- The back of a toy sea turtle: it closes the hull for good, watertight at 10 kPa, and gives the toy its look from above.
- Datum: the belly's underside, X to the nose, Z up, mm.
- Belly, in ABS: wall top at z 12.1, outline 43.6 × 36.8 with a 1.3 wall. Two shoulders, 8.7 × 6 at the top, centred on (14.8, ±13.4) and turned 35°, break the outline.
- Head: soft flange, 7.3 wide, top at z 11.5, x 21.6 to 25, to be held down. It sits in the belly's collar, which ends at z 11.1; the belly's 2 mm post at (23.4, 0) passes through it and rises to z 12.1.
- Rear flippers: soft yoke, top at z 11.3, x −22.7 to −26.2, to be held down.
- Two conductive rubber plugs at (−9.2, ±4.7), sealing band 2.8, stem 2.5; they run from the skin to pads at z 13.4.
- Inside, keep clear: board to z 13.4, lead posts to z 15.4 at (7.2, ±5).
- Top no higher than z 25.
- 1,000,000 a year.

A joint that is never opened again, between two ABS pieces, suggests ultrasonic welding. The shell is injection moulded in ABS. Its rim steps down over the belly's wall, and a closed ridge 0.3 mm high runs round the seam and both shoulders. When the ridge melts, the shell sinks by 0.3 mm and its underside comes from z 11.5 to 11.2, which squeezes the soft yoke by 0.1 mm and the head's flange by 0.3 mm.

The dome rises to z 20 and clears board and lead posts. Thirteen plates stand proud of the grooves between them, by 0.4 mm at the top and 0.3 mm near the nose. The inner skin is scaled, not offset, so the wall under the grooves is 1.3 mm only at the top of the dome and about 0.9 mm under the foremost groove. That still carries 10 kPa: even a flat disc 40 mm across and 0.9 mm thick, freely supported, would see 1.24 × 0.01 × 20² / 0.9² = 6 MPa, and ABS yields at about 40 MPa.

Each plug gets a 2.4 mm bore through a boss that ends at z 16. The 2.8 mm band is squeezed by 14% there, and a short cone leads it in. The rim is notched into marginal plates and measures about 54 by 46 mm.

CAD program (build123d, mm):

```python
"""Shell."""

import math
from functools import cache
from build123d import *

WALL = 1.3
DRAFT = 1
RIM_Z = 11.5  # underside of the rim
RIM_NOTCHES = [(25.9, 4.5), (24.2, 7.9), (21.8, 12.6), (17.5, 17.3), (11.1, 20.8), (4, 22.4), (-3.7, 21.7), (-10.8, 19.1), (-16.9, 15.5), (-21.9, 11.2), (-25.5, 5.7), (-27.6, 0)]
RIM_SCALLOP = [(0.07, 0.05), (0.25, 0.08), (0.55, 0.1), (0.82, 0.09), (0.95, 0.05)]  # along a plate and out from it, as shares of its length
RIM_FRONT = [(26.4, -3.6), (26.7, 0), (26.4, 3.6)]  # the plate over the neck
RIM_HALF = (27, 22.6)  # half length and half width
RIM_LEVELS = [(RIM_Z, 0), (12.2, 0.1), (12.9, 0.5), (13.5, 1.4), (13.9, 2.8), (14.1, 4.5)]  # z, inset
DOME_Z = 12.6  # level of the dome's widest line
DOME_HALF = (24.8, 20.3, 7.4)  # half length, half width, rise
DOME_ROWS = [(-24.9, 1.5, 13.2), (-24.2, 3.6, 14.5), (-22, 6.9, 16.3), (-17, 12.2, 18.3), (-10, 17.5, 19.6), (-2, 20, 20), (5, 20.3, 19.6), (12, 19, 18.6), (17, 16.2, 17.3), (21, 11.2, 15.9), (23.6, 7.4, 14.8), (24.7, 4.5, 13.4)]
SCUTE_BORDER = [(-23.6, 0), (-22.7, 3.5), (-20.3, 7), (-16.7, 10.9), (-12.4, 14.6), (-8, 17.2), (-2.6, 18.7), (4, 19.1), (9.8, 18.2), (15, 15.7), (18.2, 12.5), (20.8, 8.7), (22.7, 4.8), (23.1, 0)]
SCUTE_CORNERS = [(18.7, 5.9), (11.9, 8.9), (6.6, 5.6), (0.5, 8.6), (-5.3, 5.2), (-9.3, 6.7), (-16.1, 2.4)]
SCUTE_BOWS = [0.7, 0.1, -0.4, -0.1]  # how far each groove across the spine bows towards the nose
SCUTE_SPOKES = {0: (23, 9.6), 1: (9.2, 20), 3: (-2.8, 20.5), 5: (-12.9, 16), 6: (-21.5, 7.4)}
GROOVE_W, GROOVE_FLANK, GROOVE_DEPTH, SCUTE_CORNER_R = 0.3, 0.55, 0.4, 0.8
SENSOR_X, SENSOR_Y, SENSOR_D, SENSOR_TOP = -9.2, 4.7, 2.4, 19.4
SENSOR_BOSS_D = 4.2
SENSOR_BOSS_Z = 16
SENSOR_BAND_D = 2.8
SEAM_Z, SEAM_PLAY, RIDGE_H, RIDGE_W, RIDGE_TIP = 12.1, 0.1, 0.3, 0.6, 0.2  # stepped seam with its weld ridge
BELLY_OUTLINE = [(-22.3, 0), (-21.5, 3.6), (-19.4, 7.2), (-16, 11.3), (-11.9, 14.9), (-7.5, 17.2), (-2, 18.3), (4, 18.4), (10, 17.5), (15.2, 15.1), (18.8, 11.2), (20.7, 6.3), (21.3, 0)]
BELLY_HALF = (21.8, 18.4)
PIVOT_X, PIVOT_Y, PIVOT_Z, SHAFT_ANGLE = 14.8, 13.4, 6.1, 35  # the flipper's hinge in each shoulder; its shaft points 35 degrees ahead of abeam
SHOULDER_R = 4.2
SHOULDER_Z = 4.3
SHOULDER_OUT = 2.95
NECK_POST_X = 23.4
NECK_POST_D = 2
SIDES = (1, -1)  # left, right
STANDING, HANGING = (Align.CENTER, Align.CENTER, Align.MIN), (Align.CENTER, Align.CENTER, Align.MAX)


def hinge_frame(side):
    """Origin at the pivot, Z out along the shaft, Y up."""
    angle = math.radians(SHAFT_ANGLE)
    out = Vector(math.sin(angle), side * math.cos(angle), 0)
    return Plane((PIVOT_X, side * PIVOT_Y, PIVOT_Z), x_dir=Vector(0, 0, 1).cross(out), z_dir=out)


def level(frame, z):
    """The level plane at height z under an upright frame: X as the frame's, Y against its Z."""
    return Plane((frame.origin.X, frame.origin.Y, z), x_dir=frame.x_dir, z_dir=(0, 0, 1))


def pair(x, y):
    return [(x, y), (x, -y)]


def all_round(half):
    """A closed outline from its left half, which begins and ends on the centre line."""
    return [*half, *((x, -y) for x, y in half[-2:0:-1])]


def eased(rows, steps=2):
    """Rows with more of them between, on smooth curves through the given ones."""
    ends = [[2 * a - b for a, b in zip(*rows[:2])], *rows, [2 * a - b for b, a in zip(*rows[-2:])]]
    curve = lambda t, a, b, c, d: b + t * (c - a + t * (2 * a - 5 * b + 4 * c - d + t * (3 * (b - c) + d - a))) / 2
    return [*([curve(i / steps, *v) for v in zip(*ends[k:k + 4])] for k in range(len(rows) - 1) for i in range(steps)), list(rows[-1])]


def row_at(rows, place):
    """The row whose first size is place, between two of the given ones."""
    a, b = next(((a, b) for a, b in zip(rows, rows[1:]) if b[0] >= place), rows[-2:])
    return [u + (v - u) * (place - a[0]) / (b[0] - a[0]) for u, v in zip(a, b)]


def loop(points):
    return Face(Wire([Edge.make_spline([Vector(p) for p in points], periodic=True)]))


def oval(centre, one, other):
    """An ellipse from two of its half axes, which may lean."""
    turns = [math.radians(30 * k + 15) for k in range(12)]
    points = [Vector(centre) + Vector(one) * math.cos(t) + Vector(other) * math.sin(t) for t in turns]
    return Face(Wire([Edge.make_spline(points, periodic=True, parameters=list(range(13)))]))


def cushion(*outlines):
    """The body from which a plate is cut: its outlines run from deep under the skin to clear above it, and its sloping flank lies between the middle two."""
    steps = list(range(len(outlines[0]) + 1))
    return Solid.make_loft([Wire([Edge.make_spline([Vector(p) for p in points], periodic=True, parameters=steps)]) for points in outlines], ruled=True)


def rim_section(z, inset):
    notches = [Vector(p) for p in RIM_NOTCHES]
    placed = lambda p, side: Vector(p.X * (1 - inset / RIM_HALF[0]), side * p.Y * (1 - inset / RIM_HALF[1]), z)
    plate = lambda a, b: [a, *(a + (b - a) * along + (b - a).cross(Vector(0, 0, out)) for along, out in RIM_SCALLOP), b]
    plates = [plate(a, b) for a, b in zip(notches, notches[1:])]
    nuchal = [Vector(notches[0].X, -notches[0].Y), *map(Vector, RIM_FRONT), notches[0]]
    runs = [[placed(p, 1) for p in run] for run in (nuchal, *plates)] + [[placed(p, -1) for p in run[::-1]] for run in plates[::-1]]
    return Face(Wire([Edge.make_spline(run, parameters=[0, *(a for a, _ in RIM_SCALLOP), 1] if len(run) > 5 else None) for run in runs]))


def dome_sections(inset=0):
    sx, sy, sz = (1 - inset / half for half in DOME_HALF)
    return [oval((x * sx, 0, DOME_Z), (0, 0, (DOME_Z - crown) * sz), (0, width * sy, 0)) for x, width, crown in eased(DOME_ROWS)]


def scute_plan():
    """The thirteen plates of the dome, at the foot of their grooves."""
    lines = [*zip(SCUTE_CORNERS, SCUTE_CORNERS[1:]), *((SCUTE_CORNERS[k], end) for k, end in SCUTE_SPOKES.items())]
    lines += [((a[0], -a[1]), (b[0], -b[1])) for a, b in lines]
    with BuildSketch() as plan:
        add(loop(all_round(SCUTE_BORDER)))
        for a, b in lines:
            SlotCenterPoint(tuple((Vector(a) + Vector(b)) / 2), b, GROOVE_W, mode=Mode.SUBTRACT)
        for (x, y), bow in zip(SCUTE_CORNERS[::2], SCUTE_BOWS):
            SlotArc(Edge.make_three_point_arc((x, y), (x + bow, 0), (x, -y)), GROOVE_W, mode=Mode.SUBTRACT)
        fillet(plan.vertices(), SCUTE_CORNER_R)
    return plan.sketch


def on_dome(p, sunk=0):
    """The point of the dome above p, or so far under its skin."""
    rows = eased(DOME_ROWS, 6)

    def height(x, y):
        _, width, crown = row_at(rows, x)
        return DOME_Z + (crown - DOME_Z) * math.sqrt(max(1 - (y / width) ** 2, 0))

    normal = Vector(height(p.X - 0.1, p.Y) - height(p.X + 0.1, p.Y), height(p.X, p.Y - 0.1) - height(p.X, p.Y + 0.1), 0.2).normalized()
    return Vector(p.X, p.Y, height(p.X, p.Y)) - normal * sunk


def scute_bodies():
    for plate in scute_plan().faces():
        count = round(plate.outer_wire().length / 0.7)
        outline = plate.outer_wire().positions([k / count for k in range(count)])
        foot = [on_dome(p, GROOVE_DEPTH + 0.1) for p in outline]
        turning = (outline[0] - plate.center()).cross(outline[1] - outline[0])
        brow = [on_dome(p + turning.cross(outline[(k + 1) % count] - outline[k - 1]).normalized() * GROOVE_FLANK, -0.1) for k, p in enumerate(outline)]
        yield cushion([(p.X, p.Y, DOME_Z + 0.4) for p in foot], foot, brow, [(p.X, p.Y, DOME_Z + DOME_HALF[2] + 1) for p in brow])


def belly_section(z, ends=0, sides=0):
    return loop([(x * (1 - ends / BELLY_HALF[0]), y * (1 - sides / BELLY_HALF[1]), z) for x, y in all_round(BELLY_OUTLINE)])


def seam_section(z, inset):
    return belly_section(z, inset, inset)


def shoulder_section(side, z, inset):
    """The seam's way round a shoulder."""
    half = SHOULDER_R + (SEAM_Z - SHOULDER_Z) * math.tan(math.radians(DRAFT))
    with BuildSketch(level(hinge_frame(side), z)) as outline:
        RectangleRounded(2 * (half - inset), 2 * (SHOULDER_OUT + 0.05 - inset), 0.4)
    return outline.sketch


@cache
def make_shell():
    step_z = SEAM_Z + RIDGE_H
    with BuildPart() as scutes:
        add(list(scute_bodies()))
        loft(dome_sections(), mode=Mode.INTERSECT)
    with BuildPart() as room:
        loft(dome_sections(WALL + GROOVE_DEPTH))
        extrude(seam_section(RIM_Z - 1, WALL + 0.2), amount=12, dir=(0, 0, 1), mode=Mode.INTERSECT)
        with BuildSketch(Plane.XY.offset(SENSOR_BOSS_Z)):
            with Locations(*pair(SENSOR_X, SENSOR_Y)):
                Circle(SENSOR_BOSS_D / 2)
        extrude(amount=4, taper=-DRAFT, mode=Mode.SUBTRACT)
    with BuildPart() as rebate:
        loft([seam_section(step_z, -SEAM_PLAY), seam_section(RIM_Z - 0.5, -2.5 * SEAM_PLAY)])
        for side in SIDES:
            loft([shoulder_section(side, step_z, -1.5 * SEAM_PLAY), shoulder_section(side, RIM_Z - 0.5, -2.5 * SEAM_PLAY)])
        with Locations((NECK_POST_X, 0, step_z + 0.2)):
            Cone(NECK_POST_D / 2 + 0.15, NECK_POST_D / 2 + 0.05, 2, align=HANGING)
    with BuildPart() as ridge:  # one closed ring, on the belly alone
        for way, mode in ((-1, Mode.ADD), (1, Mode.SUBTRACT)):
            levels = [(step_z, (WALL + way * RIDGE_W) / 2), (SEAM_Z, (WALL + way * RIDGE_TIP) / 2)]
            loft([seam_section(*row) for row in levels], mode=mode)
            for side in SIDES:
                loft([shoulder_section(side, *row) for row in levels], mode=mode)
    with BuildPart() as shell:
        loft(dome_sections(GROOVE_DEPTH))
        split(bisect_by=Plane.XY.offset(DOME_Z + 0.2))
        add(scutes.part)
        loft([rim_section(*row) for row in RIM_LEVELS])
        add(room.part, mode=Mode.SUBTRACT)
        add(rebate.part, mode=Mode.SUBTRACT)
        add(ridge.part)
        with Locations(*[(x, y, SENSOR_TOP) for x, y in pair(SENSOR_X, SENSOR_Y)]):
            Cylinder(SENSOR_D / 2, 10, mode=Mode.SUBTRACT)
        with Locations(*[(x, y, SENSOR_BOSS_Z) for x, y in pair(SENSOR_X, SENSOR_Y)]):
            Cone(SENSOR_BAND_D / 2, SENSOR_D / 2, 0.3, align=STANDING, mode=Mode.SUBTRACT)
    return shell.part


result = make_shell()
```
